The fork ends the forearm of a 6 kg handling arm and carries the hand's bending joint. Datum: bending axis along y, x toward the hand; mm.

- Forearm tube: bore 64, ends at x = -115; six radial M4 at x = -123.
- Servo in the tube: seats at x = -137, boss 30, four M2.5 on a 55 circle. Its shaft to the gearbox is 20 across.
- Angle gearbox: 24 across, axis at x = -60, goes in from y = 27 to -11; two M3 at z = ±16; slides 0.4 each way along x.
- Hand's disc: 84 across, 26 thick, centred, swings 130° each way.
- Gear ring: 60 across, seated at y = 20, twelve M3 on a 54 circle; its holder's skirt, 63 across, reaches in to y = 23.2.
- Bearing: 55 outside, y = -27 to -17; its cap takes eight M2.5 on a 60.5 circle.
- Covers: one on each side, meets the fork at y = ±27 from x = -83.8 to 42.5 and carries on its outer shape.
- A 48 sleeve on the axis is bonded into the +y prong and carries the disc's second bearing.
- Gear and both bearings must share one axis.
- 54 N m peak; two thin cables pass to the -y side.
- 150 a year.

The gear spoils if its ring and the opposite bearing are out of line, so both prongs belong to one piece, bored in one setting. The shape swells from a round spigot to a fork, so I sand cast it in A356 and mill the seats.

The slot is 29 mm wide, 1.5 mm clear on each side of the disc, and ends 44 mm behind the axis, 2 mm behind the disc's edge. Each prong is 12.5 mm thick, with its outer face milled at 27 mm from the middle. At 76 mm height, less than 6 mm of metal is left above and below the 63.4 mm mouth that takes the skirt.

A 48 mm bore runs through both prongs on the bending axis. The gearbox pocket is 0.8 mm longer than the gearbox, which gives its 0.4 mm of slide each way.

The rear is machined to a spigot for the tube, with the servo's seat in its end face. A blind hole and milled slots lead the cables to the bearing's side.

The part in FreeCAD (millimetres):

```python
"""Wrist fork."""

import math

import FreeCAD as App
import Part
from FreeCAD import Vector

FORE_L = 745
PITCH = {2.5: 0.45, 3: 0.5, 4: 0.7}
SLIP = 0.04  # play of a pilot or bonded seat; it comes off the shaft
LEAD = 0.5  # chamfer at the mouth of a milled seat
DRAFT = math.tan(math.radians(1.3))


def facing(way, at):
    """The placement whose z points along way, at that coordinate. Its x is the piece's x, or its y on an X face."""
    axis, sign = "XYZ".index(way[1]), 1 if way[0] == "+" else -1
    origin = Vector(*[at if k == axis else 0 for k in range(3)])
    x_dir = Vector(0, 1, 0) if axis == 0 else Vector(1, 0, 0)
    z_dir = Vector(*[sign if k == axis else 0 for k in range(3)])
    return App.Placement(origin, App.Rotation(x_dir, z_dir.cross(x_dir), z_dir, "ZXY"))


def polar(r, angle):
    return r * math.cos(math.radians(angle)), r * math.sin(math.radians(angle))


def circle_of(pcd, count, start=0):
    return [polar(pcd / 2, start + 360 * k / count) for k in range(count)]


def oblong(x, y, r, centre=(0, 0), z=0):
    """A rectangular wire with rounded corners."""
    arcs = []
    for k, (i, j) in enumerate(((1, 1), (-1, 1), (-1, -1), (1, -1))):
        middle = Vector(centre[0] + i * (x / 2 - r), centre[1] + j * (y / 2 - r), z)
        arcs.append(Part.makeCircle(r, middle, Vector(0, 0, 1), 90 * k, 90 * k + 90))
    edges = []
    for k, arc in enumerate(arcs):
        following = arcs[(k + 1) % 4]
        edges += [arc, Part.makeLine(arc.valueAt(arc.LastParameter), following.valueAt(following.FirstParameter))]
    return Part.Wire(edges)


def radial(r, z, angles, frame):
    """Placements that look outward from a cylinder about the frame's z."""
    outward = App.Placement(Vector(r, 0, z), App.Rotation(Vector(0, 1, 0), 90))
    return [frame * App.Placement(Vector(), App.Rotation(Vector(0, 0, 1), a)) * outward for a in angles]


def holes(frame, spots, d, depth):
    return [Part.makeCylinder(d / 2, depth, Vector(x, y, -depth)).transformed(frame.toMatrix()) for x, y in spots]


def tapped(frame, spots, size, depth):
    """A blind thread; the drill goes three pitches deeper."""
    pitch = PITCH[size]
    return holes(frame, spots, size, depth) + holes(frame, spots, size - pitch, depth + 3 * pitch)


def seat(frame, d, depth, lead=0):
    """Round pocket or bore; lead: its chamfer."""
    if not lead:
        return holes(frame, [(0, 0)], d, depth)
    bore = Part.makeCylinder(d / 2, depth - lead, Vector(0, 0, -depth))
    mouth = Part.makeCone(d / 2, d / 2 + lead, lead, Vector(0, 0, -lead))
    return [bore.fuse(mouth).transformed(frame.toMatrix())]


def spigot(frame, d, depth, around):
    """A round boss that is left standing in a wider circle."""
    base = Vector(0, 0, -depth)
    ring = Part.makeCylinder(around / 2, depth, base).cut(Part.makeCylinder(d / 2, depth, base))
    return [ring.transformed(frame.toMatrix())]


def pocket(frame, wire, depth):
    return [Part.Face(wire).extrude(Vector(0, 0, -depth)).transformed(frame.toMatrix())]


ALONG_X = facing("+X", 0)


def spline(points, start, end):
    """A cubic spline through points at unit steps, with the given end derivatives."""
    last = len(points) - 1
    poles = [points[0], points[0] + start * (1 / 3), *points[1:-1], points[-1] - end * (1 / 3), points[-1]]
    for _ in range(50):
        for i in range(1, last):
            before = 1 / 4 if i == 1 else 1 / 6
            after = 1 / 4 if i == last - 1 else 1 / 6
            poles[i + 1] = (points[i] - poles[i] * before - poles[i + 2] * after) * (1 / (1 - before - after))
    curve = Part.BSplineCurve()
    curve.buildFromPolesMultsKnots(poles, [4] + [1] * (last - 1) + [4], [float(k) for k in range(last + 1)], False, 3)
    return curve.toShape()


def section(x, y0, y1, z0, z1, n, slope):
    """The outline across X at x, widest at z = 0. n: 2 an ellipse, 6 nearly square. Both halves lean in by slope, the draft."""
    y, half, edges = (y0 + y1) / 2, (y1 - y0) / 2, []
    for high in (z1, z0):
        lean = min(slope * abs(high), 0.6 * half)
        turns = [k * math.pi / 400 for k in range(401)]
        rise = [abs(math.sin(t)) ** (2 / n) if 0 < k < 400 else 0 for k, t in enumerate(turns)]
        fine = [Vector(x, y + (half - lean * r) * math.copysign(abs(math.cos(t)) ** (2 / n), math.cos(t)), high * r) for t, r in zip(turns, rise)]
        run = [0]
        for a, b in zip(fine, fine[1:]):
            run.append(run[-1] + (b - a).Length)
        points = [fine[0]]
        for k in range(1, 16):
            s = run[-1] * k / 16
            i = sum(r <= s for r in run) - 1
            points.append(fine[i] + (fine[i + 1] - fine[i]) * ((s - run[i]) / (run[i + 1] - run[i])))
        points.append(fine[-1])
        ways = [Vector(0, -lean, way * high).normalize() * (run[-1] / 16) for way in (1, -1)]
        edges.append(spline(points, *ways))
    return Part.Wire(edges)


def rounded(row, depth):
    """Rows that close an end over depth, as a barrel about y."""
    x, y0, y1, z0, z1, n = row
    y, out = (y0 + y1) / 2, []
    for f in (0.12, 0.2, 0.3, 0.4, 0.5, 0.6, 0.7, 0.8, 0.87, 0.93, 0.97, 0.99, 1):
        fy, fz = 1 - (1 - f) ** 2 * 0.45, f
        out.append((x + depth * (1 - math.sqrt(1 - f * f)), y + (y0 - y) * fy, y + (y1 - y) * fy, z0 * fz, z1 * fz, n))
    return out


def even(rows, count):
    """Rows at even steps, on curves that pass through the given ones and never overshoot them."""
    steps = [math.hypot(b[0] - a[0], max(abs(v - u) for u, v in zip(a[1:5], b[1:5]))) for a, b in zip(rows, rows[1:])]
    rates = [[(v - u) / h for u, v in zip(a, b)] for a, b, h in zip(rows, rows[1:], steps)]
    slopes = [rates[0], *([2 * p * q / (p + q) if p * q > 0 else 0 for p, q in zip(a, b)] for a, b in zip(rates, rates[1:])), rates[-1]]
    out = []
    for i in range(count):
        s, k = i * sum(steps) / (count - 1), 0
        while k < len(steps) - 1 and s > steps[k]:
            s, k = s - steps[k], k + 1
        t, h = s / steps[k], steps[k]
        out.append([(1 + 2 * t) * (1 - t) ** 2 * a + t * (1 - t) ** 2 * h * p + t * t * (3 - 2 * t) * b + t * t * (t - 1) * h * q
                    for a, b, p, q in zip(rows[k], rows[k + 1], slopes[k], slopes[k + 1])])
    return out


def body(rows, end, count):
    """A smooth solid along X through rows (x, y0, y1, z0, z1, n); end is the depth that closes the last one. It parts at z = 0."""
    rows = [*rows[:-1], *rounded(rows[-1], -end)[::-1]]
    rows = even(rows, count)
    near = [(rows[max(k - 1, 0)], rows[min(k + 1, len(rows) - 1)]) for k in range(len(rows))]
    steep = [min(math.hypot(1, max(abs(b[1] - a[1]), abs(b[2] - a[2])) / (b[0] - a[0])), 4) for a, b in near]
    return Part.makeLoft([section(*r, DRAFT * s) for r, s in zip(rows, steep)], True, False, False, 8)


def prism(points, way):
    return Part.Face(Part.makePolygon(points + points[:1])).extrude(way)


def roofed(start, end, r):
    """A slab across X whose two faces have draft from a parting at z = 0."""
    rise = r * DRAFT
    corners = [(r, start), (r, end), (0, end + rise), (-r, end), (-r, start), (0, start - rise)]
    return prism([Vector(x, -r, z) for z, x in corners], Vector(0, 2 * r, 0))


def log(d, start, end):
    """A cylinder along X that lies in the parting, with draft on its ends."""
    rod = Part.makeCylinder(d / 2, end - start + 18, Vector(start - 9, 0, 0), Vector(1, 0, 0))
    return rod.common(roofed(start, end, d / 2 + 1))


FORK_ROWS = [(-116, -28, 28, -28, 28, 2), (-94, -29, 29, -27.5, 27.5, 2), (-80, -41, 41, -29.5, 29.5, 2.3), (-67, -55, 55, -33, 33, 2.7),
             (-48, -62, 62, -35.5, 35.5, 3), (-24, -64, 64, -37.5, 37.5, 3.2), (43, -65, 65, -38, 38, 3.2)]
FORK_END = 43

BEARING_OUTSIDE, BEARING_WIDTH = 55, 10  # crossed roller bearing 30 x 55 x 10
SERVO_BOSS = 24 + 6
SERVO_TIES = circle_of(55, 4, 45)
CUP_OD = 60  # strain wave reducer, cup component set 17
SPLINE_SCREWS = circle_of(54, 12, 15)
BELT_PITCH, BELT_TEETH, PULLEY_TEETH = 3, 56, 16

TUBE_D = 70
TUBE_END = 630
TUBE_BORE = 64
SPIGOT_D = TUBE_BORE - SLIP
FRONT_SCREWS = 622
FRONT_ANGLES = range(30, 360, 60)
FORK_BACK, FORK_SHOULDER, FORK_FACE, FORK_SLOT, COVER_START = -137, TUBE_END - FORE_L, 27, 14.5, -84
BEVEL_X, BEVEL_D, BEVEL_LOW = -BELT_PITCH * (BELT_TEETH - PULLEY_TEETH) / 2, 24, -11
BEVEL_SCREWS = [(BEVEL_X, -16), (BEVEL_X, 16)]
BEVEL_SLIDE = 0.4  # the gearbox slides so far each way to tension the belt
SPLINE_Y = 20
CAP_SCREWS_5 = circle_of(60.5, 8, 22.5)
GREASE_D = 48
SKIRT_D, SKIRT_Y = 63, 23.2  # the skirt centres the gear ring's holder on the ring itself
WRIST_CABLE_Y = -20


def fork_outside():
    levels = ((-42, -67, FORK_SLOT + 1), (-15, -44.6, FORK_SLOT + 0.35), (0, -44, FORK_SLOT), (15, -44.6, FORK_SLOT + 0.35), (42, -67, FORK_SLOT + 1))
    slot = Part.makeLoft([oblong(120, 2 * half, 3, (x + 60, 0), z) for z, x, half in levels], True, True)
    corners = [(FORK_FACE + 2, 45), (-FORK_FACE - 2, 45), (-FORK_FACE - 3, 0), (-FORK_FACE - 2, -45), (FORK_FACE + 2, -45), (FORK_FACE + 3, 0)]
    thin = prism([Vector(-130, y, z) for y, z in corners], Vector(200, 0, 0))
    skin = body(FORK_ROWS, FORK_END, 28)
    fork = skin.common(thin.fuse(roofed(-140, COVER_START + 2, 50))).cut(slot)
    return fork.fuse(log(TUBE_D + 4, FORK_BACK - 2, FORK_SHOULDER + 3))


back = facing("-X", FORK_BACK)
spline_face = facing("+Y", FORK_FACE)
bearing_face = facing("-Y", -FORK_FACE)

FORK_CUTS = [
    *seat(facing("-X", FORK_BACK - 4), 80, 4),
    *spigot(back, SPIGOT_D, FORK_SHOULDER - FORK_BACK, 80),
    *spigot(facing("-X", FORK_SHOULDER), TUBE_D - 0.2, 5, 80),
    *seat(back, SERVO_BOSS, 6, LEAD),
    *holes(back, [(0, 0)], 22, BEVEL_X - FORK_BACK - 4),
    *tapped(back, SERVO_TIES, 2.5, 8.5),
    *holes(back, [(WRIST_CABLE_Y, 0)], 7, 64),
    *[Part.makeBox(140, 50 - FORK_FACE, 100, Vector(COVER_START, y, -50)) for y in (FORK_FACE, -50)],
    *seat(spline_face, SKIRT_D + 0.4, FORK_FACE - SKIRT_Y + 0.2),
    *seat(facing("+Y", SKIRT_Y - 0.2), CUP_OD, SKIRT_Y - 0.2 - SPLINE_Y),
    *holes(facing("+Y", SPLINE_Y), SPLINE_SCREWS, 3, 7),
    *pocket(spline_face, oblong(BEVEL_D + 2 * BEVEL_SLIDE, BEVEL_D, BEVEL_D / 2 - 0.1, (BEVEL_X, 0)), FORK_FACE - BEVEL_LOW + 1),
    *tapped(spline_face, BEVEL_SCREWS, 3, 8),
    *seat(bearing_face, BEARING_OUTSIDE, BEARING_WIDTH, LEAD),
    *seat(facing("+Y", SPLINE_Y), GREASE_D, SPLINE_Y + FORK_FACE - BEARING_WIDTH + 0.5, LEAD),  # bored through both prongs with the bearing's seat
    *tapped(bearing_face, CAP_SCREWS_5, 2.5, 6),
    *pocket(bearing_face, oblong(26, 7, 3.2, (-70, 0)), 10),  # cable ways
    *pocket(facing("-Y", -33), oblong(28, 7, 3.2, (FORK_BACK + 7, 0)), 16),
]
for frame in radial(TUBE_BORE / 2, FRONT_SCREWS - FORE_L, FRONT_ANGLES, ALONG_X):
    FORK_CUTS += tapped(frame, [(0, 0)], 4, 8.5)

piece = fork_outside()
for tool in FORK_CUTS:
    piece = piece.cut(tool)

result = piece.removeSplitter()
Part.show(result)
```
